- Roof and walls of a mower's cutting chamber; 300 a year.
- Datum: centreline y = 0, roof z = 0, x rearward; ground at z = -140.
- Knife circles: radius 276 at (-65, -255) and (167, 255). Spindle housings: 66 diameter, four M8 on a 94 circle.
- Engine shaft (-180, 0): 200 opening, cover nuts at ±50, ±108; engine bolts at ±90, reached from below.
- Tensioner spigots 20: (68, -184), (31, 287). Spring posts 8: (165, -395), (251, 361).
- Guard posts 10: (195, -332), (135, -400), (-215, -332), (-185, 332), (-125, 400), (225, 332).
- Guide posts, M10: (-48, ±475). Hanger spigots 20, in the sides: x = -127 and 218, z = -35.
- Curtains, M6 at z = -25: five at 124 about y = -225, front and rear; four at 109 about y = 316, front.
- Stiffeners on the roof pen in water.
- Front edges 140 or more from knives; grass leaves rear left.
- Room: x -520 to 460, y ±560.

Two staggered circles make a stepped front. Left of y = 93 the pan reaches forward to x = -500, and right of it only to -355. Both front edges are then about 160 mm or more from the knives. The sides stand at ±543 and the rear wall at 455, which leaves the tips about 9 mm.

I cut it from 3 mm S235 and fold the walls down; 300 a year don't pay for a press tool. The sides, and the rear wall right of the step, go down to 15 mm above the ground. The front has only 45 mm lips, on which the curtains hang. Left of the step the rear has the same lip, and the 95 mm between it and the ground is the way out for the grass. The step's own side, along y = 93, has no wall in this sheet: a separate 3 mm plate is welded in there and closes it down to 15 mm above the ground.

The folds are relieved at the corners, and the side walls reach into them below, so that they can be welded shut. Engine bolts get 28 mm holes, wide enough for a socket. Four 10 mm drains empty the corners between the stiffeners.

The model, in FreeCAD:

```python
"""Deck pan."""

import math

import FreeCAD as App
import Part
from FreeCAD import Vector

SIDES = (-1, 1)  # left, right
REAR = Vector(1, 0, 0)
CLEAR = {4: 4.5, 5: 5.5, 6: 6.6, 8: 9, 10: 11, 12: 13.5}  # ISO 273 medium
CLINCH = {5: (6.4, 8.7, 2), 6: (8.7, 11, 4)}  # self-clinching nuts: hole, body, height
LEAD_IN = 0.5


def polar(length, degrees):
    return length * math.cos(math.radians(degrees)), length * math.sin(math.radians(degrees))


def square(half):
    return [(x, y) for x in (-half, half) for y in (-half, half)]


RAIL_Z = 425
PIVOT_X = (-223, 122)
LEVER_DOWN = 165
LEVER_HANG = 20
LEVER_END = polar(LEVER_DOWN, LEVER_HANG - 90)
LINK_L, LINK_LEAN = 170, 13.5
LINK_END = polar(LINK_L, LINK_LEAN - 90)
HANGER_DX, HANGER_Z = LEVER_END[0] + LINK_END[0], RAIL_Z + LEVER_END[1] + LINK_END[1]
SPIGOT_HOLE = 20
POST_X = -48
POST_Y = 475
DECK_X, DECK_HALF, DECK_TOP, DECK_T, DECK_R, DECK_HEM, DECK_LIP = (-355, 455), 543, 140, 3, 3, 15, 45
RIB = 40
RIB_X = (-327, 300)
STRINGER_W, STRINGER_X = 60, (RIB_X[0] + RIB / 2, RIB_X[1] - RIB / 2)
DECK_NOSE = -500
DECK_STEP = 93
DECK_IN, DECK_DEPTH = DECK_HALF - DECK_T, DECK_TOP - DECK_HEM
DECK_DRAIN_D, DECK_DRAIN_OFF = 10, 12  # a drain in each corner between ribs and stringers, so far from both
DECK_DRAINS = [(x, s * (POST_Y - STRINGER_W / 2 - DECK_DRAIN_OFF)) for x in (STRINGER_X[0] + DECK_DRAIN_OFF, STRINGER_X[1] - DECK_DRAIN_OFF) for s in SIDES]
CURTAIN_BOLT_Z = 115
LONG_CURTAIN = (620, 5)
SHORT_CURTAIN = (435, 4)
ENGINE_X = -180
ENGINE_BOLT = 90
HATCH_D = 200
HATCH_BOLT = (50, 108)
ROTORS = ((-65, -255), (167, 255))
JOCKEY_OFF = (147, 143)
JOCKEY_ARM = 130
JOCKEY_TAIL = 105
TAIL_ANGLE = -125
JOCKEY_ANGLES = (116, 200)
SPRING_SPAN = 195
SPRING_ANGLE = -83
SPRING_NECK = 8
SPINDLE_D = 66
SPINDLE_BOLT_R = 47
GUARD_X = (-10, 20)
GUARD_HOLES = ((-205, 332), (-145, 400), (205, 332))


def outline(corners):
    """A closed shape through corners (x, y) or (x, y, radius)."""
    points, ends = [Vector(c[0], c[1], 0) for c in corners], []
    for k, corner in enumerate(corners):
        p, r = points[k], corner[2] if len(corner) > 2 else 0
        if not r:
            ends.append((p,))
            continue
        a, b = (points[k - 1] - p).normalize(), (points[(k + 1) % len(points)] - p).normalize()
        half = math.acos(max(-1, min(1, a.dot(b)))) / 2
        middle = (a + b).normalize()
        ends.append((p + a * (r / math.tan(half)), p + middle * (r / math.sin(half) - r), p + b * (r / math.tan(half))))
    edges = []
    for here, following in zip(ends, ends[1:] + ends[:1]):
        if len(here) == 3:
            edges.append(Part.Arc(*here).toShape())
        if (following[0] - here[-1]).Length > 1e-6:
            edges.append(Part.LineSegment(here[-1], following[0]).toShape())
    return Part.Face(Part.Wire(edges))


def folded(line, t, r):
    """The section of a folded sheet: one face follows the line, the metal lies to its left, r is the inside radius."""
    points = [Vector(x, y, 0) for x, y in line]
    ways = [(b - a).normalize() for a, b in zip(points, points[1:])]
    left = [Vector(-w.y, w.x, 0) for w in ways]
    near, far = [], []
    for p, a, b in zip(points, left[:1] + left, left + left[-1:]):
        turn, q = a.cross(b).z, p + (a + b) * (t / (1 + a.dot(b)))
        radii = (0, 0) if abs(turn) < 1e-9 else (r + t, r) if turn > 0 else (r, r + t)
        near.append((p.x, p.y, radii[0]))
        far.append((q.x, q.y, radii[1]))
    return outline(near + far[::-1])


def box_under(x, y, z, length, width, height):
    """A box centred on x and y, with its top at z."""
    return Part.makeBox(length, width, height, Vector(x - length / 2, y - width / 2, z - height))


def frame_at(x, y, angle=0):
    return App.Placement(Vector(x, y, 0), App.Rotation(Vector(0, 0, 1), angle))


SIDE_VIEW = App.Rotation(Vector(1, 0, 0), 90)
END_VIEW = App.Rotation(Vector(0, 1, 0), Vector(0, 0, 1), Vector(1, 0, 0))


def jockey_at(rotor, off):
    """The jockey pulley stands half way along the belt, on its slack side."""
    way = Vector(rotor[0] - ENGINE_X, rotor[1], 0).normalize()
    return (ENGINE_X + rotor[0]) / 2 - off * way.y, rotor[1] / 2 + off * way.x


def curtain_bolts(length, count):
    return [(k - (count - 1) / 2) * length / count for k in range(count)]


JOCKEYS = [jockey_at(rotor, off) for rotor, off in zip(ROTORS, JOCKEY_OFF)]
JOCKEY_FRAMES = [frame_at(x, y, angle) * frame_at(-JOCKEY_ARM, 0) for (x, y), angle in zip(JOCKEYS, JOCKEY_ANGLES)]  # on the pivot, x toward the jockey
SPRING_FRAMES = [frame * frame_at(0, 0, TAIL_ANGLE) * frame_at(JOCKEY_TAIL, 0, SPRING_ANGLE) for frame in JOCKEY_FRAMES]  # on the tail's pin, x along the spring
SPRING_ANCHORS = [frame * frame_at(SPRING_SPAN, 0) for frame in SPRING_FRAMES]
SPINDLE_BOLTS = [polar(SPINDLE_BOLT_R, 45 + 90 * k) for k in range(4)]
ENGINE_BOLTS = [(ENGINE_X + x, y) for x, y in square(ENGINE_BOLT)]
HATCH_BOLTS = [(ENGINE_X + a * HATCH_BOLT[0], s * HATCH_BOLT[1]) for s in SIDES for a in SIDES]
GUARD_POSTS = [(x + s * dx, s * y) for s, x in zip(SIDES, GUARD_X) for dx, y in GUARD_HOLES]
CURTAINS = [(DECK_NOSE, (DECK_STEP - DECK_HALF) / 2, LONG_CURTAIN), (DECK_X[1] - DECK_T, (DECK_STEP - DECK_HALF) / 2, LONG_CURTAIN),  # the face that each hangs on, its middle and its size
            (DECK_X[0], (DECK_STEP + DECK_IN) / 2, SHORT_CURTAIN)]
CURTAIN_BOLTS = [(x, y + dy) for x, y, size in CURTAINS for dy in curtain_bolts(*size)]


def make_deck_pan():
    """The step keeps both front lips 160 or more from the knives. Cut grass leaves under the rear lip, left of the step"""
    (front, rear), relief, step = DECK_X, DECK_T + DECK_R + 1, DECK_STEP
    sheets = []
    for x, left, right in ((DECK_NOSE, relief - DECK_HALF, step), (front, step, DECK_HALF - relief)):  # top, front lips and rear wall
        section = folded([(rear, -DECK_DEPTH), (rear, 0), (x, 0), (x, -DECK_LIP)], DECK_T, DECK_R)
        section.Placement = App.Placement(Vector(0, left, 0), SIDE_VIEW)
        sheets.append(section.extrude(Vector(0, right - left, 0)))
    pan = sheets[0].fuse(sheets[1]).removeSplitter()
    pan = pan.cut(box_under(front, step + DECK_T / 2, 0, 2 * relief, DECK_T, DECK_LIP))  # relief in the step's corner
    pan = pan.cut(box_under(rear, (step - DECK_HALF) / 2, -DECK_LIP, 2 * DECK_T, step + DECK_HALF, DECK_DEPTH))

    walls = []
    for s, x in zip(SIDES, (DECK_NOSE, front)):  # side walls; below the folds they reach into the corners, which are welded shut
        wall = [(s * DECK_HALF, -DECK_DEPTH), (s * DECK_HALF, 0), (s * (DECK_HALF - 2 * relief), 0)]
        section = folded(wall[::s], DECK_T, DECK_R)
        section.Placement = App.Placement(Vector(x + relief, 0, 0), END_VIEW)
        walls.append(section.extrude(REAR * (rear - x - 2 * relief)))
        walls.append(box_under((x + rear) / 2, s * (DECK_HALF - DECK_T / 2), -relief, rear - x, DECK_T, DECK_DEPTH - relief))
        for middle, depth in ((x + DECK_T / 2, DECK_LIP), (rear - DECK_T / 2, DECK_DEPTH if s > 0 else DECK_LIP)):
            walls.append(box_under(middle, s * (DECK_IN - relief / 2 - LEAD_IN), -relief, DECK_T, relief, depth - relief))
    for wall in walls:
        pan = pan.fuse(wall).removeSplitter()

    cuts = []

    def drill(places, radius):
        for x, y in places:
            cuts.append(Part.makeCylinder(radius, DECK_T, Vector(x, y, -DECK_T)))

    drill(ROTORS, SPINDLE_D / 2 + 0.2)
    drill([(x + dx, y + dy) for x, y in ROTORS for dx, dy in SPINDLE_BOLTS], CLEAR[8] / 2)
    drill([(frame.Base.x, frame.Base.y) for frame in JOCKEY_FRAMES], SPIGOT_HOLE / 2)
    drill([(frame.Base.x, frame.Base.y) for frame in SPRING_ANCHORS], SPRING_NECK / 2 + 0.1)
    drill(ENGINE_BOLTS, 14)  # a socket reaches the engine bolts through these
    drill([(POST_X, s * POST_Y) for s in SIDES], CLEAR[10] / 2)
    drill(GUARD_POSTS, 5)
    drill([(ENGINE_X, 0)], HATCH_D / 2)
    drill(HATCH_BOLTS, CLINCH[6][0] / 2)
    drill(DECK_DRAINS, DECK_DRAIN_D / 2)
    for x in PIVOT_X:
        cuts.append(Part.makeCylinder(SPIGOT_HOLE / 2, 2 * DECK_HALF, Vector(x + HANGER_DX, -DECK_HALF, HANGER_Z - DECK_TOP), Vector(0, 1, 0)))
    for x, y in CURTAIN_BOLTS:
        cuts.append(Part.makeCylinder(CLEAR[6] / 2, DECK_T, Vector(x, y, CURTAIN_BOLT_Z - DECK_TOP), REAR))
    return pan.cut(cuts).removeSplitter()


result = make_deck_pan()
Part.show(result)
```
